- Design the plate that carries the name and electrical ratings of a bench furnace. The wording itself is handled separately.
- It lies flat on the front panel, which is 1.2 mm powder coated steel.
- Datum: the middle of the plate's place on that panel. The panel has four 2.3 mm holes at 31.5 mm left and right and 13 mm up and down.
- Room: a controller's bezel begins 42 mm to the left and a switch's bezel 39.5 mm to the right. The panel is flat for 45 mm upward and 52 mm downward.
- The text needs a field of at least 55 × 30 mm without holes.
- It carries no load, but it must stay on for the life of the furnace in a dusty workshop, wiped often.
- Quantity: 3,000 a year.

The plate only has to stay flat, legible and attached, so thin sheet is enough. I choose 0.8 mm aluminium 5052-H32, which does not rust where wiping wears its surface, and anodise it against scratches. Laser cutting makes the outline and holes in one operation, without a blanking tool for 3,000 a year.

- The outline is 70 × 33 mm. That leaves 7 mm to the controller's bezel and 4.5 mm to the switch's.
- Four 2.3 mm holes match the panel's and take 2 mm rivets, which nobody undoes by accident. Plate and panel together are 2.0 mm thick, a short grip.
- The hole centres lie 3.5 mm from the edges, which leaves 2.35 mm of metal outside each hole.
- Between the left and right holes there are 60.7 mm over the full 33 mm height, more than the text needs.
- The corners have a 1 mm radius, so that they do not catch a cloth.

CAD program (OpenSCAD, mm):

```openscad
// Nameplate.

$fn = 96;

PLATE_W = 70;
PLATE_H = 33;
PLATE_T = 0.8;
PLATE_R = 1;  // corner radius
RIVET_HOLE = 2.3;
RIVETS = [for (i = [-1, 1], j = [-1, 1]) [i * (PLATE_W / 2 - 3.5), j * (PLATE_H / 2 - 3.5)]];

eps = 0.01;

module holes(spots, d, depth) {
    for (p = spots)
        translate([p[0], p[1], -eps])
            cylinder(d = d, h = depth + 2 * eps);
}

difference() {
    linear_extrude(height = PLATE_T)
        offset(r = PLATE_R)
            square([PLATE_W - 2 * PLATE_R, PLATE_H - 2 * PLATE_R], center = true);
    holes(RIVETS, RIVET_HOLE, PLATE_T);
}
```
